We need the operating panel for a circuit breaker's front, 1,500 a year. It lies on a flat sheet cover between two grips 312 apart. The origin is on the cover's face, on the centreline, level with the buttons. Positions are right/up in mm.

- Buttons at -46/0 and -11/0: 26 across, on 8 mm stems, with return springs 15 across. At rest the skirt's edge, chamfered 1.1 on the outside, stands 18.5 off the cover; it must stop after 16. A 12 mm clip on the stem stops the return, through a 16 mm hole in the cover.
- Clear panes, 34 x 20 x 2, at 25/49, 57/-10 and 110/-82, each showing 28 x 14.
- Slot for the charging bar, 8 x 72 upright, at -117/24.
- Rating plate field, 120 x 70, at 0/131.
- M4 nuts in the cover at ±136, heights -49 and 171.

The trip button takes an estimated 67 N. Rooms reach 40 °C, and the part must not feed a fire.

Button guides, pane frames and the plate's field all belong on one face, so I mould them as one piece in flame-retardant PC-ABS. Everything draws straight off the cover's plane, and the mould needs no side cores.

The panel is 296 x 286 and 8 high, with a 2.5 mm wall. Ribs behind it are 1.3 thick at the edge and 1.5 at the root, 0.6 of the wall, to limit sink marks.

Each button runs in a well whose rim stands 28 off the cover. Its bore starts at 26.4 and opens outward by 1° a side for release. The floor is 2.5 thick, so the skirt stops after exactly 16. The floor lies on the cover, which takes the push. The stem's clip bears on the same floor from behind.

Frames 1.5 thick locate the panes for gluing. At the four screws, solid bosses reach back to the cover, so tightening can't bend the face.

The part in build123d (millimetres):

```python
"""Fascia. x runs right from the centreline, y up and z out from the cover's face; the buttons lie at y = 254, so take 254 off y for the brief's heights."""

from math import acos, cos, radians, sin, tan
from build123d import *

FRONT = (1, 0, 0)
RIGHT = (0, 1, 0)
UP = (0, 0, 1)
DOWN = (0, 0, -1)
SIDES = (-1, 1)


def polar(radius, angle, about=(0, 0)):
    return about[0] + radius * cos(radians(angle)), about[1] + radius * sin(radians(angle))


CLEAR = {3: 3.4, 4: 4.5, 5: 5.5, 6: 6.6, 8: 9, 10: 11, 12: 13.5}  # ISO 273, medium
WASHER_M20 = (21, 37, 3)
DRAFT = 1
SHEET = 3
CASE_BOTTOM = 152
FLOOR_TOP = CASE_BOTTOM + SHEET
FASCIA_HALF, FASCIA_Z, FASCIA_HIGH, FASCIA_WALL = 148, (154, 440), 8, 2.5
FASCIA_SCREWS = [(s * 136, z) for s in SIDES for z in (205, 425)]
FASCIA_RIB, FASCIA_ROOT, FASCIA_RIB_Y, FASCIA_RIB_Z = 1.3, 0.7, (-88, 88), (222, 335, 385)
WINDOW, PANE, PANE_T, PANE_FRAME = (28, 14), (34, 20), 2, 1.5
PLATE_T = 5
PLATE_Y = 152
MIDDLE_Y = -26
PLATE_OUT, MIDDLE_LEFT = PLATE_Y + PLATE_T, MIDDLE_Y - PLATE_T
HOUSING_SEAT = 2
CAM_BEARING_WIDE = 14
SEAT_Y, MIDDLE_SEAT = PLATE_OUT + HOUSING_SEAT, MIDDLE_Y + HOUSING_SEAT
MAIN = (200, 215)
SWING = 30
FLAG_Y = 57
FLAG_R = 113
COUNTER = (248, 110)
CAM = (221, 303)
CAM_SEAT = (MIDDLE_SEAT - CAM_BEARING_WIDE, MIDDLE_SEAT)
SUPPORT_WASHER = (20.1, 28, 2)
CAM_BODY = (-97, CAM_SEAT[0] - SUPPORT_WASHER[2])
SLEEVE_SEAT = (CAM_BEARING_WIDE - SEAT_Y, CAM_BODY[0])
CLUTCH_WIDE = 16
SHIM_T = 1
GEAR_Y = SLEEVE_SEAT[0] + WASHER_M20[2]
HAND_Y = GEAR_Y + 1.5 * CLUTCH_WIDE + SHIM_T
CHARGE_FLAG_Y = 25
COIL_HALF = 15
CLOSE_Y, TRIP_Y = MIDDLE_LEFT - COIL_HALF, MIDDLE_Y + COIL_HALF
BUTTON_Z = 254
BUTTON_D = 26
BUTTON_STEM = 8
BUTTON_WELL = 28
WELL_ROOT = FASCIA_WALL / 2
WINDOWS = [(CHARGE_FLAG_Y, CAM[1]), (FLAG_Y, round(polar(FLAG_R, SWING / 2, MAIN)[1])), (COUNTER[1], FLOOR_TOP + 17)]
HAND_SLOT = ((HAND_Y, 278), 8, 72)


def on_z(z):
    return Plane.XY.offset(z)


def at(point, way=UP, across=None):
    """A place with the piece's z along way and its x along across."""
    return Location(Plane(point, across or (RIGHT if way[0] else FRONT), way))


def outline(corners):
    """A face through corners (u, v) or (u, v, radius)."""
    if sum(a[0] * b[1] - a[1] * b[0] for a, b in zip(corners, corners[1:] + corners[:1])) < 0:
        corners = corners[::-1]
    points, runs, edges = [Vector(*c[:2]) for c in corners], [], []
    for k, (corner, here) in enumerate(zip(corners, points)):
        if len(corner) == 2:
            runs.append([here])
            continue
        back, on = (points[k - 1] - here).normalized(), (points[(k + 1) % len(points)] - here).normalized()
        half, r = acos(back.dot(on)) / 2, corner[2]
        runs.append([here + back * (r / tan(half)), here + (back + on).normalized() * (r / sin(half) - r), here + on * (r / tan(half))])
    for run, following in zip(runs, runs[1:] + runs[:1]):
        if len(run) == 3:
            edges.append(Edge.make_three_point_arc(*run))
        if (following[0] - run[-1]).length > 1e-6:
            edges.append(Edge.make_line(run[-1], following[0]))
    return Face(Wire(edges))


def cones(d, length, way, points, draft=DRAFT, mode=Mode.ADD):
    """Bosses or cores that narrow along way."""
    with Locations(*[at(point, way) for point in points]):
        Cone(d / 2, d / 2 - length * tan(radians(draft)), length, align=(Align.CENTER, Align.CENTER, Align.MIN), mode=mode)


def roots(part, plane):
    """The edges along which walls rise from a part's faces in a plane."""
    floors = {edge: face for face in part.faces().filter_by(plane) if plane.contains(face.center(), 0.01) for edge in face.edges()}
    return ShapeList(edge for wall in part.faces() for edge in wall.edges() if edge in floors and floors[edge].distance_to(edge @ 0.5 + wall.normal_at(edge @ 0.5)) < 0.1)


def rectangle(us, vs):
    return outline([(us[0], vs[0]), (us[1], vs[0]), (us[1], vs[1]), (us[0], vs[1])])


def rounded(us, vs, radius):
    return outline([(us[0], vs[0], radius), (us[1], vs[0], radius), (us[1], vs[1], radius), (us[0], vs[1], radius)])


def about(middle, size):
    return middle - size / 2, middle + size / 2


def both(half):
    return -half, half


# control panel with two button wells, three windows, the hand lever's slot and a field for the rating plate
wall, buttons = FASCIA_WALL, [(CLOSE_Y, BUTTON_Z), (TRIP_Y, BUTTON_Z)]
under, inner_y, inner_z = FASCIA_HIGH - wall, both(FASCIA_HALF - wall), (FASCIA_Z[0] + wall, FASCIA_Z[1] - wall)
with BuildPart() as fascia:
    extrude(rounded(both(FASCIA_HALF), FASCIA_Z, 10), FASCIA_HIGH, taper=2 * DRAFT)
    fillet(fascia.edges().group_by(Axis.Z)[-1], 1.5 * wall)
    with BuildSketch() as pockets:  # the ribs stand between them
        add(rounded(inner_y, inner_z, 10 - wall))
        corners = pockets.vertices()
        for us, vs in [(about(y, FASCIA_RIB), FASCIA_Z) for y in FASCIA_RIB_Y] + [(both(FASCIA_HALF), about(z, FASCIA_RIB)) for z in FASCIA_RIB_Z]:
            add(rectangle(us, vs), mode=Mode.SUBTRACT)
        fillet(pockets.vertices() - corners, 1)
    extrude(amount=under, taper=DRAFT, mode=Mode.SUBTRACT)
    fillet(fascia.edges(Select.LAST).group_by(Axis.Z)[-1], FASCIA_ROOT)
    for y, z in WINDOWS:  # a frame locates each pane
        frame, seat = (rounded(about(y, PANE[0] + extra), about(z, PANE[1] + extra), 2 + extra / 2) for extra in (2 * (FASCIA_ROOT + PANE_FRAME), 2 * FASCIA_ROOT))
        extrude(on_z(under) * frame, -PANE_T)
        fillet(fascia.edges(Select.LAST).group_by(Axis.Z)[-1], FASCIA_ROOT)
        extrude(on_z(under) * seat, -PANE_T, mode=Mode.SUBTRACT)
        fillet(fascia.edges(Select.LAST).group_by(Axis.Z)[-1], FASCIA_ROOT)
        extrude(on_z(FASCIA_HIGH) * -rounded(about(y, WINDOW[0] + 1), about(z, WINDOW[1] + 1), 2), wall, taper=10, mode=Mode.SUBTRACT)
    cones(BUTTON_D + 6, BUTTON_WELL - under, UP, [(*point, under) for point in buttons])
    fillet(fascia.edges(Select.LAST).group_by(Axis.Z)[0], FASCIA_ROOT)
    for d, points in ((BUTTON_D + 6, buttons), (8.5, FASCIA_SCREWS)):
        cones(d, under, DOWN, [(*point, under) for point in points])
        fillet(fascia.edges(Select.LAST).group_by(Axis.Z)[-1], FASCIA_ROOT)
    cones(BUTTON_D + 0.4, BUTTON_WELL, UP, [(*point, wall) for point in buttons], -DRAFT, Mode.SUBTRACT)
    fillet(roots(fascia, on_z(wall)), WELL_ROOT)
    for d, points in ((BUTTON_STEM + 0.3, buttons), (CLEAR[4], FASCIA_SCREWS)):
        cones(d, FASCIA_HIGH, UP, [(*point, 0) for point in points], -DRAFT, Mode.SUBTRACT)
    (y, z), wide, long = HAND_SLOT
    extrude(on_z(FASCIA_HIGH) * -rounded(about(y, wide), about(z, long), 3.5), wall, taper=2 * DRAFT, mode=Mode.SUBTRACT)
    extrude(on_z(FASCIA_HIGH) * -rounded(both(60), (350, 420), 3), 0.5, taper=10, mode=Mode.SUBTRACT)

result = fascia.part
```
